- Function: holds the outer ring of the main bearing in a painting robot's wrist joint, and carries the seal that keeps paint out and grease in.
- Datum: the housing's end face; distances run outward.
- Housing: round, 116 mm across, with eight holes for M4 × 45 screws on a 101 mm circle. The screws come from inside and reach 6 mm beyond the face.
- Bearing: crossed roller, 60 × 90 × 13 mm. Its outer ring stands 1 mm out of the face.
- Lip seal: 70 × 78 × 5 mm, on a 70 mm hub.
- The hub's turning flange begins at 8 mm.
- Tilting load on the bearing: 50 N m with the arm moving.
- Overspray outside.
- Quantity: 300 a year.

Only 8 mm lie between the housing and the turning flange, so sunk M4 heads would leave a floor less than 3 mm thick. So the ring itself is tapped, and the screws pull it from inside the housing. It ends at 7 mm and leaves 1 mm to the flange.

Its rim is 6.8 mm thick, and the M4 screws engage about 5.8 mm of it. That is 1.45 diameters, enough in steel but short in aluminium, so I use C45. A tilting load of 50 N m adds only 4 × 50 / (8 × 0.101) = 250 N to the most loaded screw.

The ring must press on the bearing and not on the housing. A recess 90 mm across and 0.8 mm deep takes the bearing's end, which stands out by 1 mm. This leaves a gap of 0.2 mm at the rim. Sealant must fill it at assembly, or paint gets in there and grease gets out past the bearing and the screws.

The 78 mm bore is 6 mm long and holds the 5 mm seal clear of the bearing. The outside is 116 mm, flush with the housing. The ring is turned from hollow bar, tapped in a jig and blackened.

The model, in CadQuery:

```python
"""Bearing ring. The housing's end face lies at z = 58, and outward is toward -z."""

import cadquery as cq

LEAD = 0.6  # lead-in chamfer of seats and spigots

HEAD_R = 58
HOUSING_INNER = 58
J5_BEARING = (60, 90, 57, 70)  # bore, outside, faces
CLAMP_GAP = 0.2
BEARING_RING_BOLTS = (4, 8, 101, 22.5)  # M size, count, circle diameter, first angle
J5_SEAL = (70, 78, 5)
BEARING_RING = (51, HOUSING_INNER - CLAMP_GAP)  # end faces

size, count, diameter, first = BEARING_RING_BOLTS
bottom, top = BEARING_RING

result = (
    cq.Workplane("XY", origin=(0, 0, bottom))
    .circle(HEAD_R)
    .circle(J5_SEAL[1] / 2)
    .extrude(top - bottom)
    # bearing seat
    .faces(">Z")
    .workplane(origin=(0, 0, 0))
    .circle(J5_BEARING[1] / 2)
    .cutBlind(J5_BEARING[2] - top)
    .faces(">Z")
    .edges(cq.selectors.RadiusNthSelector(0))
    .chamfer(0.3)
    .faces("<Z")
    .edges(cq.selectors.RadiusNthSelector(0))
    .chamfer(0.4)
    .faces("<Z")
    .edges(cq.selectors.RadiusNthSelector(-1))
    .chamfer(LEAD)
    # tapped holes
    .faces(">Z")
    .workplane(origin=(0, 0, 0))
    .polarArray(diameter / 2, first, 360, count)
    .hole(size)
)
```
